Hot R22 vapour at up to 26 bar and about 120 °C leaves a compressor that shakes on rubber feet at 47.5 Hz, and this pipe leads it to a fixed tee without cracking. Measured from the bottom of the compressor's upward-facing socket, the bottom of the tee's downward-facing socket lies 95 mm right, 165 mm forward and 355 mm up; both sockets are 7 mm deep and take 9.52 mm tube, and a clip on the casing grips the last rise 272 mm up. The compressor's shell, 136 mm across its seams, stands under the start with its top 28 mm lower, two sensor wells need 30 mm of straight upright pipe, and 400 pipes are made a year.

A direct pipe would be some 400 mm long and would pass the shaking straight into its brazed joints. I make it about 985 mm long: up 57 mm, out beside the compressor, down 235 mm, forward, and up 533 mm to the tee. The long legs flex a little instead of the joints. With the clip, I estimate natural frequencies of 31, 69 and 110 Hz, clear of 47.5; the first unit has to confirm that.

The descending leg passes 55 mm from the shell and has ample straight length for the sensor wells.

The sockets fix the outside diameter. A wall of 0.7 mm sees 2.6 × 9.52 / (2 × 0.7) = 18 MPa from the pressure. Soft copper bends cold and brazes well. All four bends are square and share one radius of 20 mm, so one tool makes the pipe, and at least 26 mm stays straight between bends for the clamp.

The part in CadQuery (millimetres):

```python
"""Discharge pipe. Its loop takes up the compressor's shaking."""

import cadquery as cq

BASE_T = 2
TUBE_D = 9.52
PIPE_WALL = 0.7
FITTING_REACH = 12
PIPE_BEND = 20
HOT_JOINT = (205, -305, 705)
COMPRESSOR_AT = (110, -140)
MOUNT_HEIGHT = 18
COMPRESSOR_Z = BASE_T + MOUNT_HEIGHT
DISCHARGE_PORT = 318
PIPE_TOP = 395
DISCHARGE_LOOP = (190, -240, 160)

DISCHARGE_ROUTE = [(*COMPRESSOR_AT, COMPRESSOR_Z + DISCHARGE_PORT), (*COMPRESSOR_AT, PIPE_TOP), (*DISCHARGE_LOOP[:2], PIPE_TOP),
                   DISCHARGE_LOOP, (*HOT_JOINT[:2], DISCHARGE_LOOP[2]), (*HOT_JOINT[:2], HOT_JOINT[2] - FITTING_REACH)]
points = DISCHARGE_ROUTE
d = TUBE_D
wall = PIPE_WALL
radius = PIPE_BEND

route = cq.Wire.makePolygon([cq.Vector(*p) - cq.Vector(*points[0]) for p in points]).fillet(radius)

result = cq.Workplane("XY").circle(d / 2).circle(d / 2 - wall).sweep(cq.Workplane(obj=route))
```
